We need a cover for the top of a spraying drone's hub. It keeps sun, spray and hose water off the flight controller, which stands up to 38 mm high within a 130 mm circle at the centre.

Datum is the top face of the hub plate, a hexagon 272 mm across flats, and the hub's vertical axis. Six hexagonal spacers, 5.5 mm across flats and 5 mm high, stand on the plate at 130 mm radius, the first at 18° from the first arm and then every 60°. Each takes an M3 screw with a 9 mm washer. A sponge ring, 243 mm inside, 253 mm outside and 5 mm thick, lies on the plate and should be squeezed by about a quarter. Screw heads 3 mm high reach out to 119 mm radius.

The only loads are wind, handling and the sponge. It comes off for repairs. 2,000 a year.

Strong sun and a wide, shallow shape at 2,000 a year point to vacuum-formed ASA, in white to stay cooler. An injection tool this wide would be hard to pay back.

The wall is 1.3 mm. A flat brim of 136 mm radius carries the sponge and just reaches the plate's flats. Its six holes are 7 mm, so the spacers stand through them. The screws then tighten on steel, and the washers hold the brim level with the spacers' tops. That leaves 3.7 mm for the 5 mm sponge, and no screw preload on the plastic.

The dome rises 54 mm. At the edge of the 130 mm circle its inside is still about 43 mm above the plate, clear of the controller. Its walls lean by more than 3° at the foot, so it lifts off the tool. A nearly flat crown, about 102 mm wide at the top, runs across the dome between two creases.

The model, in build123d:

```python
"""Canopy. z = 0 is the underside of its brim, 3.7 mm above the hub plate's top face."""

import math
from build123d import *

ARMS = 6
ARM_STEP = 360 / ARMS
STANDOFF_R = 130
STANDOFF_ANGLE = 18
CANOPY_T, CANOPY_BRIM, CANOPY_H = 1.3, 136, 54
CANOPY_DOME, CANOPY_CROWN, CANOPY_CAMBER = (CANOPY_H + 4.5, 180, 30, 94), (CANOPY_H, 172, 28, 85), 450
CANOPY_HOLE = 7
DOWN = (Align.CENTER, Align.CENTER, Align.MAX)


def tan(degrees):
    return math.tan(math.radians(degrees))


def polar(radius, degrees):
    return radius * math.cos(math.radians(degrees)), radius * math.sin(math.radians(degrees))


def round_hub(*points):
    """Points given beside the first arm, repeated at every arm."""
    return [tuple(Vector(p).rotate(Axis.Z, k * ARM_STEP))[:2] for k in range(ARMS) for p in points]


STANDOFF_AT = polar(STANDOFF_R, STANDOFF_ANGLE)


def canopy_arch(height, crown, shoulder, shoulder_x, skin):
    """An arch, less a skin: a wide crown that runs into two tighter shoulders."""
    turn = math.degrees(math.acos(shoulder_x / (crown - shoulder)))
    with BuildSketch(mode=Mode.PRIVATE) as arch:
        with BuildLine():
            side = CenterArc((shoulder_x, height - crown + shoulder_x * tan(turn)), shoulder - skin, 0, turn)
            other = mirror(side, about=Plane.YZ)
            CenterArc((0, height - crown), crown - skin, turn, 180 - 2 * turn)
            Line(side @ 0, other.vertices().sort_by(Axis.Y)[0])
        make_face()
    return arch.sketch


def canopy_body(skin=0):
    """The canopy as a solid on its brim, less a skin."""
    camber, half = Axis((0, 0, CANOPY_H - CANOPY_CAMBER), (0, 1, 0)), math.degrees(CANOPY_BRIM / CANOPY_CAMBER)
    with BuildPart() as body:
        with BuildSketch(Plane.XZ):
            add(canopy_arch(*CANOPY_DOME, skin))
            split(bisect_by=Plane.YZ)
        revolve(axis=Axis.Z)
        revolve((Plane.YZ * canopy_arch(*CANOPY_CROWN, skin)).rotate(camber, -half), camber, 2 * half, mode=Mode.INTERSECT)
        split(bisect_by=Plane.XY.offset(-skin))
        with Locations((0, 0, CANOPY_T - skin)):
            Cylinder(CANOPY_BRIM + skin, CANOPY_T, align=DOWN)
    return body.part


with BuildPart() as canopy:
    add(canopy_body())
    add(canopy_body(CANOPY_T), mode=Mode.SUBTRACT)
    with Locations(round_hub(STANDOFF_AT)):
        Hole(CANOPY_HOLE / 2)

result = canopy.part
```
